Two cables run up a motor's side and need a housing that holds and seals them. x is out from the motor's side, y along it, z up from the cover's edge below.

- The cover's bay below is 30 wide and 12.2 out over its 2 mm walls; its opening toward the hood is 26 wide and 10.2 out.
- M2.5 × 10 screws go into the motor at y = ±12, z = 3.8 and 10.1; 4 mm of thread must engage.
- Cables 6.5 and 5.5 mm thick leave upward at x = 4.9, y = +4.6 and −4.6.
- A loose saddle on the motor's side, 3 thick in z and 16 wide, backs both jackets at x = 2.15. Its middle tongue reaches x = 10.3. The jackets must be squeezed by 1 mm, so that a tug never reaches the plugs.
- A rubber grommet, 21 wide with a flange 25.6 × 1.5, is 11.9 long in x when free and needs about 13% squeeze.
- Stay within x = 15, to leave the arm's bolts free.
- Yearly volume 1,000.

One moulding does three jobs as its four screws are tightened: it covers the cables, clamps them and squeezes the grommet. It is PC-ABS, open toward the motor, so the core forms the whole inside; draft is 1°, and half that on ribs and pockets.

The hood is 30 wide, 12.2 out and 17 high, with 1.8 mm walls. That leaves 10.4 mm inside for the 11.9 mm grommet, a squeeze of 1.5 mm. A notch 21 mm wide in the top wall holds its body, and the flange lies under that wall.

The grommet seals only the top. Below, the draft lifts the hood's edge off the cover, by 0.2 mm at the outer wall, and a bare hood would leak there. Neutral-cure silicone closes this slit and the joint with the motor; it is the alkoxy kind, as oxime can crack polycarbonate. The hood's faces toward the motor are coated all round the screw holes before it is screwed on. The slit is filled from outside afterwards, since the hood would wipe a bead off the cover's edge as it slides in. The silicone has to be cut before hood or cover comes off again.

Two ribs, 1.2 mm thick, stand above and below the saddle's tongue with 0.1 mm of play. Their notches end at x = 7.65 and 6.65, so the jackets get 5.5 and 4.5 mm, 1 mm under size each.

The screw heads sit in pockets open to the sides, 6 mm from the motor, which leaves the 4 mm of thread.

The model, in FreeCAD:

```python
"""Cable hood."""

import math
import FreeCAD as App
import Part
from FreeCAD import Vector

LEAD = 0.5  # from the cables' axis out to the ribs' tips
CLEARANCE = {2.5: 2.9, 3: 3.4, 4: 4.5, 5: 5.5, 6: 6.6}  # ISO 273 medium
RIB_R = 1.2
DRAFT = 1
BAY_W = 30
BAY_OUT = 12.2  # from the motor's side
HOOD_H = 17
HOOD_WALL = 1.8
HOOD_M = 2.5
HOOD_SCREW_Y, HOOD_SCREW_ZS = 12, (3.8, 10.1)
HOOD_SEAT = 6  # from the motor's side
HOOD_POCKET = 5.2
HOOD_RIB_T = 1.2  # of the pockets' walls, and of the two ribs that bite the jackets
SADDLE_T = 3
SADDLE_PLAY = 0.1
JACKET_SQUEEZE = 1  # off each cable, between saddle and ribs
GROMMET_W = 21
GROMMET_FLANGE_T = 1.5
MOTOR_CABLE_D, ENCODER_CABLE_D = 6.5, 5.5
CABLE_X, CABLE_Y = 4.9, 4.6  # from the motor's side and from its middle
DRAFT_SLOPE = math.tan(math.radians(DRAFT))


def hood_screws(x, heights=HOOD_SCREW_ZS):
    return [Vector(x, side * HOOD_SCREW_Y, z) for z in heights for side in (1, -1)]


GROMMET_Z = HOOD_H - HOOD_WALL - GROMMET_FLANGE_T  # in the hood
SADDLE_Z = GROMMET_Z - HOOD_RIB_T - SADDLE_PLAY - SADDLE_T
SADDLE_SEAT = CABLE_X - (MOTOR_CABLE_D - JACKET_SQUEEZE) / 2  # where both jackets lie on it, from the motor's side
HOOD_ROOM_W = 2 * (HOOD_SCREW_Y - HOOD_POCKET / 2 - HOOD_RIB_T)
CABLES = ((CABLE_Y, MOTOR_CABLE_D), (-CABLE_Y, ENCODER_CABLE_D))


def rectangle(y, z, width, height):
    """Corners around a centre, counterclockwise in (y, z)."""
    w, h = width / 2, height / 2
    return [(y - w, z - h), (y + w, z - h), (y + w, z + h), (y - w, z + h)]


def drafted(points, x, amount, taper):
    """Extrusion along x of a counterclockwise, right-angled (y, z) outline that narrows by the taper."""
    inset = abs(amount) * math.tan(math.radians(taper))
    start, end = [], []
    for i, (y, z) in enumerate(points):
        before, after = points[i - 1], points[(i + 1) % len(points)]
        a = Vector(0, y - before[0], z - before[1]).normalize()
        b = Vector(0, after[0] - y, after[1] - z).normalize()
        start.append(Vector(x, y, z))
        end.append(Vector(x + amount, y - inset * (a.z + b.z), z + inset * (a.y + b.y)))
    wires = [Part.makePolygon(corners + corners[:1]) for corners in (start, end)]
    return Part.makeLoft(wires, True, True)


def hood_pockets():
    """Room for the screw heads, open to the sides."""
    return [
        drafted(
            rectangle(side * (HOOD_SCREW_Y + HOOD_POCKET / 2), z, 2 * HOOD_POCKET, HOOD_POCKET),
            HOOD_SEAT, BAY_OUT - HOOD_SEAT, -DRAFT / 2,
        )
        for z in HOOD_SCREW_ZS for side in (1, -1)
    ]


def hood_room():
    """The hood's inside, with its window toward the bay and its notch for the grommet."""
    inner_w, block_y = BAY_W / 2 - HOOD_WALL, HOOD_ROOM_W / 2
    half = [
        (block_y, -1), (block_y, GROMMET_Z), (inner_w, GROMMET_Z), (inner_w, HOOD_H - HOOD_WALL),
        (GROMMET_W / 2, HOOD_H - HOOD_WALL), (GROMMET_W / 2, HOOD_H + 1),
    ]
    outline = half + [(-y, z) for y, z in reversed(half)]
    return drafted(outline, 0, BAY_OUT - HOOD_WALL, DRAFT)


def hood_ribs():
    """One on each side of the saddle, notched for the jackets."""
    root = BAY_OUT - HOOD_WALL
    spacing = SADDLE_T + 2 * SADDLE_PLAY + HOOD_RIB_T
    jackets = [
        Part.makeCylinder(cable / 2, HOOD_H, Vector(SADDLE_SEAT + cable / 2 - JACKET_SQUEEZE, y, 0))
        for y, cable in CABLES
    ]
    ribs = []
    for side in (-1, 1):
        z = SADDLE_Z + SADDLE_T / 2 + side * spacing / 2
        rib = drafted(rectangle(0, z, HOOD_ROOM_W + 1, HOOD_RIB_T), root, CABLE_X + LEAD - root, DRAFT / 2)
        for jacket in jackets:
            rib = rib.cut(jacket)
        ribs.append(rib)
    return ribs


room, ribs, pockets = hood_room(), hood_ribs(), hood_pockets()
hood = drafted(rectangle(0, HOOD_H / 2, BAY_W, HOOD_H), 0, BAY_OUT, DRAFT)  # leaves a slit over the cover, which silicone fills
top_edge = [e for e in hood.Edges if e.CenterOfMass.x > BAY_OUT - 0.01 and e.CenterOfMass.z > HOOD_H - 1]
hood = hood.makeFillet(RIB_R, top_edge)
hood = hood.cut(room)
hood = hood.multiFuse(ribs)
for pocket in pockets:
    hood = hood.cut(pocket)
for point in hood_screws(0):
    hood = hood.cut(Part.makeCone(
        CLEARANCE[HOOD_M] / 2 + HOOD_SEAT * DRAFT_SLOPE, CLEARANCE[HOOD_M] / 2, HOOD_SEAT, point, Vector(1, 0, 0)
    ))

result = hood.removeSplitter()
Part.show(result)
```
